- Joins an air actuator to a hot diaphragm valve and keeps the heat out of it. The valve reaches 200 °C; rubber rings in the actuator should stay near 120 °C, in 40 °C air.
- It may conduct 0.15 W/K at most.
- Valve side: the bonnet nut's flat top, with an M16 × 1 hole free for 8.7 mm.
- Actuator side: an M16 × 1 spigot, 8 long, with a flat shoulder round it.
- Both threads are tightened to 20 Nm, with a spanner on this part.
- A 4.9 mm stem slides 0.5 mm through the middle. It runs in a plastic bush, 9.9 across and 4.7 long, which sits loose under the spigot's end.
- With the valve shut, the spring pulls the joint apart with 386 N.
- Height: 27.5 mm between nut and actuator, fixed by the stem's length. Room: inside a 37 mm circle, because keys pass outside.
- 800 a year.

Heat and torque pull the neck in opposite directions. It is 10.5 across with a 5.5 bore, so 63 mm² over 9 mm of stainless conducts 16 × 63e-6 / 0.009 = 0.11 W/K. At the upper end's diameter of 20.5 it would conduct nearly five times that.

The spanner holds above the neck and the disc seats below it, so the full 20 Nm twists the neck: 95 MPa in shear, against about 118 at yield for 316. A 9 mm neck would see 162 and stay twisted. Both its ends have 1.5 mm fillets. The spring's 386 N adds only 6 MPa of tension.

The part is turned from 316 bar, a poor conductor among metals, with flats milled to 22.23.

A 24 mm disc, 3 thick, seats on the nut, and the 8 mm spigot below it fits the free thread. In the top, a 10 mm pocket holds the bush loosely, so it can grow when hot, and the actuator's spigot shuts it in with 0.3 mm to spare.

The model, in CadQuery:

```python
"""Coupling."""

import math

import cadquery as cq

BREAK = 0.3
LEAD_IN = 0.8
PITCH, RELIEF_W, RELIEF_DEEP, THREAD_START = 1, 2, 0.75, 0.7
STEM_WAY = 5.5
BUSH_D = 10
BUSH_SUNK = 2
SPIGOT_D, SPIGOT_L, SOCKET_TAPPED, SOCKET_DEEP = 16, 8, 9.5, 11
DISC_D, DISC_T, NECK_D, NECK_TOP, NECK_R = 24, 3, 10.5, 12, 1.5
COUPLING_AF, COUPLING_CORNERS, COUPLING_HEX, COUPLING_D, COUPLING_H = 22.23, 24.5, (15.5, 23.5), 20.5, 27.5


def rod(d, z0, z1):
    return cq.Workplane("XY", origin=(0, 0, z0)).circle(d / 2).extrude(z1 - z0)


def turned(*points):
    """Revolves a half section, given as (diameter, z)."""
    return (
        cq.Workplane("XZ")
        .polyline([(d / 2, z) for d, z in points])
        .close()
        .revolve(360, (0, 0, 0), (0, 1, 0))
    )


def threaded_shank(d, length, start=THREAD_START):
    """A male thread down from z = 0, with its relief and start."""
    thread = rod(d, -length, -RELIEF_W).faces("<Z").edges().chamfer(start)
    return thread.union(rod(d - 2 * RELIEF_DEEP, -RELIEF_W, 0))


low, high = COUPLING_HEX
hexagon = cq.Workplane("XY").polygon(6, COUPLING_AF / math.cos(math.pi / 6)).extrude(COUPLING_H)
disc = rod(DISC_D, 0, DISC_T).edges("%CIRCLE").chamfer(BREAK)

coupling = (
    turned((0, NECK_TOP), (NECK_D, NECK_TOP), (COUPLING_CORNERS, low), (COUPLING_CORNERS, high),
           (COUPLING_D, high + LEAD_IN), (COUPLING_D, COUPLING_H), (0, COUPLING_H))
    .intersect(hexagon)
    .union(rod(NECK_D, DISC_T, NECK_TOP))
    .union(disc)
)

# The neck's two ends are the smallest circles here
coupling = coupling.edges("%CIRCLE").edges(cq.selectors.RadiusNthSelector(0)).fillet(NECK_R)

coupling = (
    coupling.union(threaded_shank(SPIGOT_D, SPIGOT_L))
    .cut(rod(STEM_WAY, -SPIGOT_L, COUPLING_H))
    .cut(rod(BUSH_D, COUPLING_H - SOCKET_DEEP - BUSH_SUNK, COUPLING_H))
    .cut(rod(SPIGOT_D - PITCH, COUPLING_H - SOCKET_DEEP, COUPLING_H))
    .cut(rod(SPIGOT_D, COUPLING_H - SOCKET_TAPPED, COUPLING_H))
    .faces(">Z")
    .edges(cq.selectors.RadiusNthSelector(0))
    .chamfer(BREAK)
)

result = coupling
```
